- Two of these stand either side of an exoskeleton's ankle and hinge its foot to the shank. Eight a year; left and right should be one part.
- Origin on the ankle axis, x to the rear, y up.
- Ankle axis: a flanged bronze bush, 12 mm outside, 8 mm long over all with a 2 mm flange.
- Foot link: a flat flank, 68 mm long, from y = −44 to −56.4. It has M5 threads at (±17, −50) and 4 mm dowels at (±28, −50), whose spacing scatters a little.
- Pins that span both plates: 6 mm at (26, −29), 8 mm at (45.2, 8.8) and 8 mm at (43.6, −29.9).
- Worst load: a 60 kg wearer leaning forward puts 2.2 kN on the upper 8 mm pin, shared by the pair.

Everything that hinges or stops the ankle meets in this plate, so the hole positions matter more than the outline. I laser-cut the outline from 6 mm 6061, then cut all holes in one setting on a mill.

The thickness equals the bush's length behind its flange. The shape is a five-sided plate that follows the holes: a straight foot on the link, and a rear edge that leans out to the two 8 mm pins. About 3.5 mm of wall stays round the upper one, which carries 1.1 kN in each plate.

The front dowel sits in a reamed hole and locates the plate. The rear one stands in a slot of 5 × 4.03 mm, which stops rotation but forgives the scatter in spacing. Two round holes would jam.

The pins are pressed in, and the M5 screws pass through clearance holes. With no countersinks or pockets the plate has no hand.

The part in FreeCAD (millimetres):

```python
"""Ankle plate. x to the back, y up. Two of them stand on the link, and carry the bushes, the stop pins and the lever's pin."""

import FreeCAD as App
import Part
from FreeCAD import Vector
from math import cos, radians, sin

BOTH = (-1, 1)
SLIP, PRESS = 0.03, 0.02  # play of a sliding fit, interference of a bearing or dowel in its seat
CLEARANCE = {3: 3.4, 4: 4.5, 5: 5.5, 6: 6.6, 8: 8.5}
ANKLE = (0, 20)
ANKLE_REST = 5  # toe down, on its buffer
BRACKET_DOWEL = 4
ANKLE_BLOCK_UNDER = -16
ANKLE_STOP_R = 46
STOP_SEAT_BELOW = 4
STOP_PIN = 8
BUFFER = (STOP_PIN - 0.1, 20, 32)  # toe down, the tail lies on it; a heel strike of 27 N m presses it in by about 2.5, or 3 degrees
FORK_PLATE_T = 6
FORK_PLATE_FRONT = 6
FORK_PLATE_PEAK = (53.5, 17.5)
FORK_PLATE_KNEE = (51, -35)
FORK_SCREW_Y, FORK_DOWEL_Y, FORK_SCREW_Z = 17, 28, -50
DOWEL_SLOT_L, DOWEL_SLOT_W = 5, BRACKET_DOWEL + SLIP  # the front dowel locates a plate; the rear one stands in a slot, and only keeps it from turning
ANKLE_BUSH = (8, 12, 8, 16, 2)
LINK_HEAD = 68
ROLL_Z = -70
LEVER_PIVOT = (26, -29)
LEVER_PIN = 6
TORSION_WIRE = 3
TORSION_R = 8
TORSION_RISE = 15
TORSION_LEGS = (17, 24)
LINK_UNDER = ROLL_Z + (TORSION_R + TORSION_WIRE / 2) * cos(radians(TORSION_RISE)) + TORSION_LEGS[0] * sin(radians(TORSION_RISE))


def polar(r, angle):
    """The point at that angle from +y, toward +x."""
    return r * sin(radians(angle)), r * cos(radians(angle))


def on_link(y, z, toe_up=0):
    """Where a point of the ankle block lies for the foot's link, with the toes so far raised from their rest."""
    at = App.Rotation(Vector(1, 0, 0), toe_up - ANKLE_REST).multVec(Vector(0, y, z))
    return at.y, at.z


def drill(d, points):
    """Cylinders that cut holes right through the plate."""
    return [Part.makeCylinder(d / 2, FORK_PLATE_T, Vector(x, y, -FORK_PLATE_T / 2)) for x, y in points]


def slot(length, width, at):
    """A cutter for a slot along x, right through the plate."""
    x, y = at
    z = -FORK_PLATE_T / 2
    r = width / 2
    h = length / 2 - r
    a, b = Vector(x - h, y - r, z), Vector(x + h, y - r, z)
    c, d = Vector(x + h, y + r, z), Vector(x - h, y + r, z)
    wire = Part.Wire([
        Part.LineSegment(a, b).toShape(),
        Part.Arc(b, Vector(x + h + r, y, z), c).toShape(),
        Part.LineSegment(c, d).toShape(),
        Part.Arc(d, Vector(x - h - r, y, z), a).toShape(),
    ])
    return Part.Face(wire).extrude(Vector(0, 0, FORK_PLATE_T))


STOP_SEATED = polar(ANKLE_STOP_R, 90 + STOP_SEAT_BELOW)
BUFFER_Z = ANKLE_BLOCK_UNDER - BUFFER[1] / 2
STOP_PINS = [on_link(STOP_SEATED[0], STOP_SEATED[1], ANKLE[1]), on_link(ANKLE_STOP_R, BUFFER_Z)]  # the toe-up stop, and the buffer's pin
FORK_SCREWS, FORK_DOWELS = ([(s * y, FORK_SCREW_Z) for s in BOTH] for y in (FORK_SCREW_Y, FORK_DOWEL_Y))
ANKLE_PLATE_HOLES = (drill(ANKLE_BUSH[1], [(0, 0)])
                     + drill(LEVER_PIN - PRESS, [LEVER_PIVOT])
                     + drill(STOP_PIN - PRESS, STOP_PINS)
                     + drill(BRACKET_DOWEL + SLIP, FORK_DOWELS[:1]))
FORK_SCREW_HOLES = drill(CLEARANCE[5], FORK_SCREWS)

outline = [(-LINK_HEAD / 2, LINK_UNDER), (LINK_HEAD / 2, LINK_UNDER), FORK_PLATE_KNEE, FORK_PLATE_PEAK, (-LINK_HEAD / 2, FORK_PLATE_FRONT)]
points = [Vector(x, y, -FORK_PLATE_T / 2) for x, y in outline]
plate = Part.Face(Part.makePolygon(points + points[:1])).extrude(Vector(0, 0, FORK_PLATE_T))

# the corners at the link's head are rounded, the knee and the peak are sharp
corners = [e for e in plate.Edges
           if e.BoundBox.ZLength > FORK_PLATE_T / 2 and e.CenterOfMass.x < LINK_HEAD / 2 + 1]
plate = plate.makeFillet(2, corners)

plate = plate.cut([slot(DOWEL_SLOT_L, DOWEL_SLOT_W, FORK_DOWELS[1])] + ANKLE_PLATE_HOLES + FORK_SCREW_HOLES)

result = plate
Part.show(result)
```
